A wheel sits in the middle of a hollow beam on a fixed axle. Between each of its bearings and the beam's side plate there is a gap. One piece must fill it, hold the bearing in place and carry the axle's end in the plate.

Distances are from the beam's centre.

- Bearing: its inner ring, 40 mm bore and about 60 mm outside, ends at 70 mm. The piece may touch only that ring.
- Side plate: from 175.5 to 185 mm, with a 51.1 mm hole.
- A keeper closes the hole at 185 mm; leave 0.5 mm of play.
- Axle: 39.98 mm diameter, already in place. The piece is pushed in from outside, through the hole and over the axle.
- Load: 8.25 kN across the axle at each end.
- It must come out again by hand after service in wet chips. The beam's underside is open around the wheel, out to 125 mm, so a hand reaches the piece from below.
- Yearly need: 40.

Everything must pass the 51.1 mm hole, so I start from 50.8 mm steel tube with 6.35 mm wall and make it a sleeve 114.5 mm long. That reaches from the bearing's ring to 0.5 mm short of the keeper. It fills 9 mm of the plate's thickness, where 8.25 kN gives 8,250 / (50.8 × 9) = 18 MPa, so plain S235 is enough.

A close bore over the full length would bind on the axle. Only the outer 36 mm is bored to 40.1 mm, where the load passes into the plate; the rest is relieved to 41 mm. A small lead-in opens the outer mouth.

The inner end has a 2 mm chamfer outside, which finds the hole in the plate. It also leaves a face 46.8 mm across, which presses on the bearing's inner ring alone. The tube is faced and bored, then zinc-plated.

In place, the sleeve's outer end lies 0.5 mm inside the plate and offers no grip. To take it out, first set the beam on stands and prop the wheel so that its weight is off the sleeve: with the wheel on the floor, the sleeve is jammed by its 8.25 kN, and the beam would drop as it came free. Then remove the keeper, reach in from below beside the wheel and push the sleeve outward. Grease the axle's end and the plate's hole at assembly, so that the wet chips don't rust it fast.

CAD program (FreeCAD, mm):

```python
"""Side spacer. z = 0 is the inner end, on the bearing's ring, 70 mm from the beam's centre; Z points outward."""

import FreeCAD as App
import Part
from FreeCAD import Vector

LEAD_IN = 0.8  # chamfer at the mouth of a seat
END_PLAY = 0.5
HALF_WIDTH = 1045
BEAM_INNER = 675
BEAM_Y = (BEAM_INNER + HALF_WIDTH) / 2
WHEEL_WIDTH = 140
AXLE_D = 40
SPACER_D = 50.8
SLEEVE_SEAT = (AXLE_D + 0.1, 36)
SLEEVE_RELIEF = 41
SLEEVE_NOSE = 2
AXLE_HALF = HALF_WIDTH - BEAM_Y - END_PLAY
SIDE_SPACER_LENGTH = AXLE_HALF - WHEEL_WIDTH / 2


def seat(z, d):
    """A bore right through, with a lead-in at its mouth."""
    lead_in = Part.makeCone(d / 2, d / 2 + LEAD_IN, LEAD_IN, Vector(0, 0, z - LEAD_IN))
    return rod(d, 0, z).fuse(lead_in)


def rod(d, z0, z1):
    return Part.makeCylinder(d / 2, z1 - z0, Vector(0, 0, z0))


length = SIDE_SPACER_LENGTH

sleeve = rod(SPACER_D, 0, length)
sleeve = sleeve.makeChamfer(SLEEVE_NOSE, [e for e in sleeve.Edges if e.CenterOfMass.z < 0.01])
sleeve = sleeve.cut(seat(length, SLEEVE_SEAT[0]))
sleeve = sleeve.cut(rod(SLEEVE_RELIEF, 0, length - SLEEVE_SEAT[1]))

result = sleeve.removeSplitter()
Part.show(result)
```
